Twelve of these coils, four in series for each phase, drive a servo motor of 3.6 N m. Each is wound by machine on a single tooth that is open on both sides. Heights are from the end of a 60 mm steel pack; x is measured along the tooth from the motor's axis.

- 28 turns, at most 0.12 ohm at 20 °C, for 10 A crest continuous and 30 A peak.
- Former: 7.5 mm wide over the lining film, 3.87 mm high above each end of the pack, with 1.7 mm corner radii, between walls at x = 22.6 and 34.8. Beside the pack, 0.25 mm of film lines these walls too. At the rear, the wall at 34.8 has a notch for the coil's start, open upward from 2.5 mm above the pack; it reaches from 0.65 mm on the finish's side of the centre line to 4.95 mm on the other.
- The next coil is 30° away; each must stay 0.3 mm off the line midway between them, and 0.56 mm off it beyond 28.2 mm from the axis, where the film's second flap is folded over the coil.
- Both ends leave at the rear, through 1.3 mm holes in a board that lies from 9.6 to 11.2 mm above the pack. The holes are at x = 35.1 on the centre line, and at x = 26.56, 6.22 to one side.
- Copper may reach 132 °C.
- 144,000 a year.

Resistance sets the wire. The coil takes about 4.4 m, and copper of 0.95 mm gives 0.0172 × 4.4 / 0.709 = 0.107 ohm. Over its enamel the wire is 1.0 mm.

The space beside a tooth narrows toward the rotor, so I wind layers of 11, 10 and 7 turns, and the short third layer stays near the yoke, where the slot is widest. Turns are 1.07 mm apart, and each layer lies in the grooves of the one below, only 0.96 mm further out. Eleven turns then fill x = 22.85 to 34.55, which is all the room between the films on the walls; the only play is the 0.07 mm between turns.

Wire can't change grooves on the long flanks without losing that nesting, so it steps across at the front end. After the first, the rear crossings stay straight. The coil starts at the yoke, beside the first layer, and finishes on the flank of the third. Both tails run straight up and end 0.7 mm above the board. The wire's enamel is of class 200 and doesn't come off in the solder, so the last 2.3 mm of each tail must be stripped first.

The model, in CadQuery:

```python
"""Coil. Its z runs outward along the tooth, from the wall at the brief's x = 22.6; its x runs toward the motor's rear, from the middle of the pack's length."""

import math
import cadquery as cq

LAM_T = 0.5
LAMS = 120
STACK = LAM_T * LAMS
SHOE_X = 22.6
WIRE_D = 1
LAYERS, WIRE_PITCH, LAYER_PITCH, WIRE_X, WIRE_Y, WIRE_BEND = (11, 10, 7), 1.07, 0.96, 34.05, 4.3, 2.2  # turns in each layer; the first turn's place
END_RISE, END_PITCH, TAIL_X, TAIL_BEND = 4.4, 1.1, 35.1, 1.5
RIDES = (1.1, 0.55)  # the first two turns of a layer ride over the wire that climbs into it
STEP_SHARE, SHARE_FALL = 0.6, 0.035  # how much of its step a layer's first turn takes in the first corner, and how much less each next one
LEDGE_H = 9.6
BOARD_T = 1.6


def polar(r, angle):
    return r * math.cos(math.radians(angle)), r * math.sin(math.radians(angle))


def coil_runs():
    """Start and end of the wire's straight runs: 28 turns in three layers, each in the grooves of the one below. It steps on in the front corners, and both tails stand at the rear. Here x is from the motor's axis, and z from the pack's front end."""
    turns = []
    for layer, count in enumerate(LAYERS):
        row = [WIRE_X - WIRE_PITCH * (k + layer % 2 / 2) for k in range(count)]
        turns += [(x, layer, k) for k, x in enumerate(row[::-1] if layer % 2 else row)]
    turns.append((turns[-1][0] - WIRE_PITCH, turns[-1][1], LAYERS[-1]))
    across, tail, top = WIRE_Y - WIRE_BEND, STACK + LEDGE_H + BOARD_T + 0.7, STACK + END_RISE

    def flank(x, layer, sign, front):
        r = WIRE_BEND + layer * LAYER_PITCH
        return [(x, sign * (across + r), z) for z in (top + layer * END_PITCH - r, front + r)][::sign]

    runs = [[(TAIL_X, 0, tail), (TAIL_X, 0, top + TAIL_BEND)], [((TAIL_X + WIRE_X) / 2, y, top) for y in (TAIL_BEND, across)]]  # in the notch of the former's outer wall
    for (x, layer, k), (next_x, next_layer, next_k) in zip(turns, turns[1:]):
        front = -END_RISE - next_layer * END_PITCH - (RIDES[k] if layer and k < len(RIDES) else 0)
        between = x + (next_x - x) * (STEP_SHARE - SHARE_FALL * next_k)
        runs += [flank(x, layer, 1, front), [(between, y, front) for y in (across, -across)], flank(next_x, next_layer, -1, front), [(next_x, y, top + next_layer * END_PITCH) for y in (-across, across)]]
    foot = runs[-2][0]
    return [*runs[:-2], [foot, (*foot[:2], tail)]]


COIL_SEAT = cq.Plane(origin=(SHOE_X, 0, STACK / 2), xDir=(0, 0, 1), normal=(1, 0, 0))  # the coil's own z is its winding axis


def coil_path():
    return [[COIL_SEAT.toLocalCoords(cq.Vector(*p)) for p in run] for run in coil_runs()]


runs = coil_path()
edges = [cq.Edge.makeLine(*runs[0])]
for (start, end), (onward, far) in zip(runs, runs[1:]):
    u, v, step = (end - start).normalized(), (far - onward).normalized(), cq.Vector(0, 0, onward.z - end.z)
    if step.Length < 1e-6:
        edges.append(cq.Edge.makeTangentArc(end, u, onward))
    else:  # a quarter of a helix
        r = (onward - end).dot(u)
        points = [end + v * (r - polar(r, a)[0]) + u * polar(r, a)[1] + step * (a / 90) for a in range(0, 91, 15)]
        edges.append(cq.Edge.makeSpline(points, tangents=[u, v]))
    edges.append(cq.Edge.makeLine(onward, far))
wire = cq.Wire.assembleEdges(edges)

result = (
    cq.Workplane(cq.Plane(origin=runs[0][0], normal=runs[0][1] - runs[0][0]))
    .circle(WIRE_D / 2)
    .sweep(wire, transition="transformed")
)
```
